- Drives a torch carriage along a gantry beam by meshing with a fixed rack.
- Datum: the shoulder of the reducer's shaft, which points down. Depths are measured below it.
- Shaft: 16 mm, 28 mm long, with a 20 mm shoulder, a 5 mm key standing 2 mm proud, and an M5 thread in its end.
- Retained by a 22 × 3.5 mm end washer with a countersunk M5 screw.
- Rack: module 2, 20 degrees, its top at depth 15 and its underside at 35, lying on the beam. Its pitch line is 20 mm from the shaft's axis.
- The opening round the shaft leaves a radius of 31 mm.
- Thrust 1.7 kN, twice that for short peaks; 12 m/min, reversing all day.
- A spring holds the mesh closed. Scale dust gets in.
- 40 a year.

A pitch line 20 mm from the axis at module 2 gives 20 teeth. They are thinned by 0.1 mm.

The pinion ends at depth 33, 2 mm clear of the beam. Its teeth are 22 mm wide, of which 18 mm meet the rack. The root stress is about 1,700 / (18 × 2 × 0.32) = 150 MPa, and 300 MPa at peak. With dust in the mesh, wear matters as much, so I choose 42CrMo4 with induction-hardened teeth.

Above the teeth a 34 mm hub reaches the shaft's shoulder. It is smaller than the 35 mm root circle, so the hob runs out freely over it.

The bore is ground to 16.02 mm with a keyway right through. A recess, 22.5 mm wide and 4 mm deep, hides the end washer. Its floor lies 1 mm beyond the shaft's end, so the washer clamps the pinion and not the shaft.

The part in CadQuery (millimetres):

```python
"""Cross pinion. z points up and the shaft's shoulder lies at z = -1, so a depth d below it is at z = -1 - d."""

import math
import cadquery as cq

MODULE, PINION_TEETH, PRESSURE_ANGLE, BACKLASH = 2, 20, 20, 0.1
SHAFT, KEY, DROP, FACE, HUB = 16, 5, 34, 22, -1
HUB_D = 34
END_WASHER = (22, 3.5)
LEAD_IN = 0.5  # the chamfer at the mouth of each fit


def involute(plane, module, teeth, backlash):
    """The sketch of a spur gear with one tooth on +x."""
    pitch_r, angle = module * teeth / 2, math.radians(PRESSURE_ANGLE)
    base, root, tip = pitch_r * math.cos(angle), pitch_r - 1.25 * module, pitch_r + module
    half = lambda r: (math.pi * module / 2 - backlash) / (2 * pitch_r) + math.tan(angle) - angle - math.tan(math.acos(min(base / r, 1))) + math.acos(min(base / r, 1))
    polar = lambda r, a: (r * math.cos(a), r * math.sin(a))
    radii = [base + (tip - base) * (k / 4) ** 1.5 for k in range(5)]
    sketch = plane.moveTo(*polar(root, -half(root)))
    for a in (2 * math.pi * k / teeth for k in range(teeth)):
        sketch = (
            sketch.lineTo(*polar(base, a - half(base)))
            .spline([polar(r, a - half(r)) for r in radii[1:]], includeCurrent=True)
            .threePointArc(polar(tip, a), polar(tip, a + half(tip)))
            .spline([polar(r, a + half(r)) for r in radii[-2::-1]], includeCurrent=True)
            .lineTo(*polar(root, a + half(root)))
            .threePointArc(polar(root, a + math.pi / teeth), polar(root, a + 2 * math.pi / teeth - half(root)))
        )
    return sketch.close()


teeth = involute(cq.Workplane("XY", origin=(0, 0, -DROP)), MODULE, PINION_TEETH, BACKLASH).extrude(FACE)
hub = (
    cq.Workplane("XY", origin=(0, 0, FACE - DROP))
    .circle(HUB_D / 2)
    .extrude(HUB - (FACE - DROP))
    .faces(">Z")
    .edges()
    .chamfer(1)
)
keyway = cq.Workplane("XY", origin=(0, 0, -DROP)).box(
    SHAFT / 2 + KEY / 2 - 0.2, KEY + 0.02, DROP + HUB, centered=(False, True, False)
)  # DIN 6885 keyway

# the end washer draws it against the shaft's shoulder
gear = (
    teeth.union(hub)
    .faces(">Z")
    .workplane(origin=(0, 0, HUB))
    .hole(SHAFT + 0.02)
    .faces(">Z")
    .edges(cq.selectors.RadiusNthSelector(0))
    .chamfer(LEAD_IN)
    .cut(keyway)
    .faces("<Z")
    .workplane(origin=(0, 0, -DROP))
    .hole(END_WASHER[0] + 0.5, END_WASHER[1] + 0.5)
)

result = gear
```
